Above a wood fire, an insulating baffle lies at a slope and needs a support under its rear edge. The firebox back is a flat 5 mm steel plate with five tapped M5 holes, 291 mm above the hearth plate, at the centre and 110 and 220 mm to each side. The baffle's underside rises 6° toward the front and would meet the back 307 mm up. Its rear edge is 522 mm long and ends 7 mm short of the back. Baffle, blanket and hold-down weight come to 60 N; count all of it here as the worst case. Flames reach the support, which heats and cools with every fire and may expand more than the wall. It must be replaceable through the door. Yearly number: 1,500.

Thin mild steel scales in flames. I use 2 mm stainless 304, laser-cut and folded once into an angle 500 mm long.

The upright leg is 24 mm high and puts the screws 16 mm below the top, clear of the shelf. The shelf reaches 30 mm forward and rises 6°, so the baffle lies flat on it with about 23 mm of overlap. Even with all 60 N at the tip, the bend sees 60 × 30 / (500 × 2² / 6) = 5.4 MPa, so heat and not load sets the thickness.

Stainless grows more than mild steel. Heated by 500 K, the outermost screw point moves 220 × 0.000017 × 500 = 1.9 mm from the centre. The middle hole is therefore round, 5.8 mm, and fixes the position. The other four are slots 11 mm long, which give an M5 screw 3 mm of travel each way.

CAD program (OpenSCAD, mm):

```openscad
/*
Rear reinforcement. Here y is up from the hearth plate, and z forward from the firebox back.

Names ending in _Y or _Z keep the fireplace's own axes, with Y to the rear and Z up.
TUBE_Y and TUBE_Z place the front air tube, on which the baffle also lies, and TUBE_SLOPE is the baffle's slope;
with TUBE_D they set the shelf's height.
*/

$fn = 96;
eps = 0.01;

HEAVY = 2;
PLATE = 5;
BOLT_CLEAR = 5.8;
FIRE_D = 486;
FLOOR_Z = 205;
HEARTH_Z = FLOOR_Z + PLATE;
TUBE_D = 20;
TUBE_Y = 115;
TUBE_Z = 546;
TUBE_SLOPE = 6;
LEDGE_L = 500;
LEDGE_SLOT = 11;
LEDGE_AT = [for (k = [-2:2]) [110 * k, 291]];

top = TUBE_Z - HEARTH_Z + TUBE_D / 2 / cos(TUBE_SLOPE) - (FIRE_D - TUBE_Y) * tan(TUBE_SLOPE);
tip = top + 30 * tan(TUBE_SLOPE);

// Centre of the bend, shared by its inside and outside radii
bend = [top - 2 * HEAVY * (1 - sin(TUBE_SLOPE)) / cos(TUBE_SLOPE), 2 * HEAVY];

function arc(centre, r, from, to, steps = 24) = [
    for (i = [0:steps])
        let (a = from + (to - from) * i / steps)
        centre + r * [cos(a), sin(a)]
];

// Folded sheet, with an inside radius of one thickness
module part() {
    rotate([90, 0, 90])
        linear_extrude(LEDGE_L, center = true)
            polygon(concat(
                [[top - 24, 0]],
                arc(bend, 2 * HEAVY, -90, -TUBE_SLOPE),
                [
                    [tip, 30],
                    [tip - HEAVY * cos(TUBE_SLOPE), 30 + HEAVY * sin(TUBE_SLOPE)],
                ],
                arc(bend, HEAVY, -TUBE_SLOPE, -90),
                [[top - 24, HEAVY]]
            ));
}

// A slot of overall length l along x; a round hole when l equals d
module slot(l, d) {
    translate([0, 0, -eps])
        linear_extrude(HEAVY + 2 * eps)
            hull()
                for (side = [-1, 1])
                    translate([side * (l - d) / 2, 0])
                        circle(d = d);
}

difference() {
    part();
    for (p = LEDGE_AT)
        translate(p)
            slot(p.x == 0 ? BOLT_CLEAR : LEDGE_SLOT, BOLT_CLEAR);
}
```
